When a plate reader's drawer comes out, it pushes a sprung flap down and then slides over it, thousands of times and without grease. A wear piece on the flap's inner face must take that contact. Distances are from the flap's hinge axis. The piece sits on bosses in line: one with a 1.8 mm hole for a 2.2 mm tapping screw at 15.5 mm, one with a 2.7 mm hole at 30 mm. Their faces are 5.4 mm across, and the flap is hollow around them. With the flap open, the drawer's anodised underside passes 5 mm above this seat. Its smooth strip runs from 7.3 mm on one side of the boss line to 8.5 mm on the other. The drawer's nose has a 4 mm chamfer and first meets the upright flap up to 28 mm from the axis. The flap ends at 43 mm, and its spring presses with about 3 N at most. Production is 1,000 a year.

Dry sliding on anodised aluminium under a few newtons suits acetal, and the shape moulds with one plain parting at the seat.

A foot 28 x 10.5 x 1.8 mm lies on the two bosses. One screw holds it, and a 2.5 mm peg in the second hole keeps it from turning. Beside the screw stands a ridge 3 mm wide, from 9 to 37 mm off the hinge, so the nose meets acetal from first touch until the flap is down. The ridge keeps within the drawer's smooth strip, 4.5 to 7.5 mm from the boss line. It overhangs the bosses: 3 N on its middle acts 3.3 mm outside their edge, and the screw, 2.7 mm inside it, holds that with about 4 N.

Its top rises from 3.8 mm at the hinge end to 5 mm at the outer end. The open flap therefore touches the drawer only on the last 3 mm, about 35 mm from the hinge, where the spring's torque gives the least force and drag. Both ends of the top are rounded.

The model, in CadQuery:

```python
"""Door runner, the flap's wear piece, drawn with the flap open.

x and z run from the hinge axis; the boss line is at y = 55.5, the seat at z = 3.5.
"""

import cadquery as cq

DRAWER_Z = 100
DOOR_AT = (430.5, 0, 91.5)
DOOR_T = 7
RUNNER_SCREW, RUNNER_PEG = (15.5, 55.5), (30, 55.5)

seat, top = DOOR_T / 2, DRAWER_Z - DOOR_AT[2]

ridge = (
    cq.Workplane("XZ", origin=(0, 64, 0))
    .polyline([(9, seat), (37, seat), (36.9, top), (34, top), (9.1, top - 1.2)])
    .close()
    .extrude(5)
    .edges(cq.selectors.NearestToPointSelector((36.9, 61.5, top)))
    .fillet(1)
    .edges(cq.selectors.NearestToPointSelector((9.1, 61.5, top - 1.2)))
    .fillet(1)
)
ridge = ridge.intersect(
    cq.Workplane("XY", origin=(25, 61.5, seat)).rect(50, 3).extrude(top - seat, taper=1)
)

plate = (
    cq.Workplane("XY", origin=(23, 57.75, seat))
    .placeSketch(cq.Sketch().rect(28, 10.5).vertices().fillet(1))
    .extrude(1.8, taper=1)
)
peg = cq.Workplane("XY", origin=(*RUNNER_PEG, seat)).circle(2.5 / 2).extrude(-2.5)
screw_hole = cq.Workplane("XY", origin=(*RUNNER_SCREW, seat)).circle(2.4 / 2).extrude(top - seat)

runner = ridge.union(plate).union(peg).cut(screw_hole)

result = runner
```
